The battery of an outdoor robot lifts out through its flat lid. A frame round the opening has to keep rain out and hold a removable cap. Datum: the lid's top face at the opening's centre; mm.

- Opening 90 × 176, corner radius 3; battery 84 × 170, lifted straight up.
- Screws from below: 2.9 tapping, 7.5 deep, at x ±51, y ±60. The frame is bedded on the lid in sealant.
- Cap: 114 × 200 outside, walls 2.5, rim at z 17.
- Gasket: foam 119 × 205 outside, 3 thick, squeezed to 2 under that rim.
- At the end y −100 the cap has two hooks, 20 wide at x ±25. They slide in under something at z 24 and reach in to y −93.
- At the other end an M5 thumb screw at x 0, y 110 pulls the cap down. It needs a metal thread 10 long, and a stop at z 17.
- Used daily with wet gloves. 200 a year.

Catches for the hooks, a dam and a screw post in one piece would need slides in a mould, and 200 a year don't pay for one. Powder-printed PA12 gives them without tooling.

The gasket lies at z 15, so a rim at 17 squeezes it to 2 mm. The top 3 mm of the base spread out 3 mm beyond the cap, and 18 mm at the thumb screw's end, so the foam is carried on both sides of the rim. Inside it an unbroken dam, 2.5 mm thick, rises to z 28: water that gets in between foam and rim, at z 17, still has 11 mm to climb.

Two noses on the dam, with undersides at z 24, hold the cap's hooks. Opposite, a 14 mm post takes a heat-set M5 insert in a 6 mm hole. Its top at z 17 stops the cap, so nobody can crush the gasket with the thumb screw.

The screw pilots, 2.2 mm and 9 deep, run up the middle of the 12 mm wide side walls.

CAD program (FreeCAD, mm):

```python
"""Hatch frame."""

import FreeCAD as App
import Part
from FreeCAD import Vector

BOTH = (-1, 1)
PZ = Vector(0, 0, 1)
NZ = Vector(0, 0, -1)
INSERT_HOLE = 6  # for a heat-set insert M5
TAPPING_PILOT, TAPPING_DEPTH = 2.2, 9
HATCH_SIZE = (114, 200)
HATCH_OPENING = (90, 176)
HATCH_WALL = 2.5
HATCH_SILL = 15
HATCH_LIP = 28
HATCH_SQUEEZED = 2
HATCH_LEDGE = 3
PRINT_PLAY = 0.5
HOOKS = (-25, 25)
HOOK_WIDTH = 20
HOOK_Z = 24
HOOK_ROOM = 5
CATCH_U = 110
CATCH_D = 14
HATCH_SCREWS = [(i * 51, k * 60) for i in BOTH for k in BOTH]


def block(x, y, z):
    return Part.makeBox(x[1] - x[0], y[1] - y[0], z[1] - z[0], Vector(x[0], y[0], z[0]))


def about(size, centre=0):
    return (centre - size / 2, centre + size / 2)


def upright_edges(shape):
    return [e for e in shape.Edges if e.BoundBox.XLength < 0.001 and e.BoundBox.YLength < 0.001]


def rounded_block(width, height, radius, start, end):
    shape = block(about(width), about(height), (start, end))
    return shape.makeFillet(radius, upright_edges(shape))


def boss(d, length, along, point):
    return Part.makeCylinder(d / 2, length, Vector(*point), along)


CAP_U = HATCH_SIZE[1] / 2 - HATCH_WALL  # inner face
LIP_U = CAP_U - HOOK_ROOM  # outer face
CAP_RIM = HATCH_SILL + HATCH_SQUEEZED


def lip_block(grow):
    width = HATCH_SIZE[0] + 2 * (grow - HATCH_WALL - PRINT_PLAY)
    return rounded_block(width, 2 * (LIP_U + grow), 1, HATCH_SILL, HATCH_LIP)


side, near, far = HATCH_SIZE[0] / 2 + HATCH_LEDGE, -HATCH_SIZE[1] / 2 - HATCH_LEDGE, CATCH_U + CATCH_D / 2 + 1

body = rounded_block(*HATCH_SIZE, 4, 0, HATCH_SILL - HATCH_LEDGE)

ledge = block((-side, side), (near, far), (HATCH_SILL - HATCH_LEDGE, HATCH_SILL))
ledge = ledge.makeFillet(7, [e for e in upright_edges(ledge) if e.CenterOfMass.y < near + 0.01])
ledge = ledge.makeFillet(3, [e for e in upright_edges(ledge) if e.CenterOfMass.y > far - 0.01])

lip = lip_block(0).cut(lip_block(-HATCH_WALL))  # an unbroken dam behind the gasket

# noses for the cap's hooks
noses = [block(about(HOOK_WIDTH, x), (PRINT_PLAY - CAP_U, -LIP_U), (HOOK_Z, HATCH_LIP)) for x in HOOKS]

catch = block(about(CATCH_D), (CAP_U, CATCH_U), (0, HATCH_SILL))
stop = boss(CATCH_D, CAP_RIM, PZ, (0, CATCH_U, 0))  # the cap stops on it

frame = body.multiFuse([ledge, lip, *noses, catch, stop]).removeSplitter()

holes = [boss(INSERT_HOLE, CAP_RIM - 4, NZ, (0, CATCH_U, CAP_RIM))]
holes += [boss(TAPPING_PILOT, TAPPING_DEPTH, PZ, (x, y, 0)) for x, y in HATCH_SCREWS]
opening = rounded_block(*HATCH_OPENING, 3, 0, HATCH_SILL)

frame = frame.cut([opening, *holes]).removeSplitter()

result = frame
Part.show(result)
```
